- This is the rear member of a pumping station's rectangular top frame, 1,500 long outside. x runs from the frame's left side, seen from the front.
- At both ends it meets a side rail of 40 square tube at 90 degrees, over a 40 square corner post.
- A further post props it from x = 1,005 to 1,045.
- Two members butt on its inner face, undersides level with its own: a 35 angle at x = 530 to 565, and a flat tube 60 x 20 at x = 1,245 to 1,305.
- The flat tube carries a vacuum manifold and brings 282 N down at x = 1,275.
- Rear panels are screwed up into the underside with M6 at x = 250, 800, 1,130 and 1,290, on a line 18 in from the rear face. The screws are driven from below.
- Workshop air; 40 a year.

The side rails are 40 square, so this is the same S235 tube, with a 2.5 wall. Both ends are sawn at 45 degrees. The mitres close the tubes into each other, and no open end shows at the corners.

Four 9 mm holes in the underside take M6 rivet nuts for the panel screws. They go through the lower wall only, so the top stays unbroken.

The manifold's bar lands between the middle post, centred at 1,025, and the corner post at 1,480. As a simple beam the rail sees 282 x 0.250 x 0.205/0.455 = 32 N m there. The nearest screw hole, at 1,290, lies 15 away, where 29 N m acts on a section weakened to about 3,560 mm³. That is 8 MPa, so the hole can stay where the panel wants it.

CAD program (OpenSCAD, mm):

```openscad
// Rear rail. Here x runs from the frame's right end, seen from the front, and y inward from the rear face;
// the underside lies on z = 0. REAR_SCREWS are counted from the left end, as in the brief, and turned round below.

$fn = 96;

WIDTH = 1500;
TUBE = 40;
TUBE_WALL = 2.5;
TUBE_R = 4;
SILL_H = 60;
PANEL_SCREW_IN = 18;
RIVET_HOLE = 9;  // for an M6 rivet nut
REAR_SCREWS = [250, 800, 1130, 1290];
eps = 0.01;

module rounded_square(wide, high, r) {
    offset(r) offset(delta = -r) square([wide, high], center = true);
}

module box_tube(length, wide = TUBE, high = TUBE, wall = TUBE_WALL) {
    rotate([90, 0, 90])
        linear_extrude(length)
            translate([wide / 2, high / 2])
                difference() {
                    rounded_square(wide, high, TUBE_R);
                    rounded_square(wide - 2 * wall, high - 2 * wall, TUBE_R - wall);
                }
}

// The waste beyond the 45 degree cuts at both ends
module mitre(length) {
    translate([0, 0, -eps])
        linear_extrude(SILL_H) {
            polygon([[-TUBE, -TUBE], [2 * TUBE, 2 * TUBE], [-TUBE, 2 * TUBE]]);
            polygon([[length + TUBE, -TUBE], [length + TUBE, 2 * TUBE], [length - 2 * TUBE, 2 * TUBE]]);
        }
}

length = WIDTH;
screws = [for (x = REAR_SCREWS) WIDTH - x];

difference() {
    box_tube(length);
    mitre(length);
    for (x = screws)
        translate([x, PANEL_SCREW_IN, -eps])
            cylinder(d = RIVET_HOLE, h = TUBE_WALL + 2 * eps);
}
```
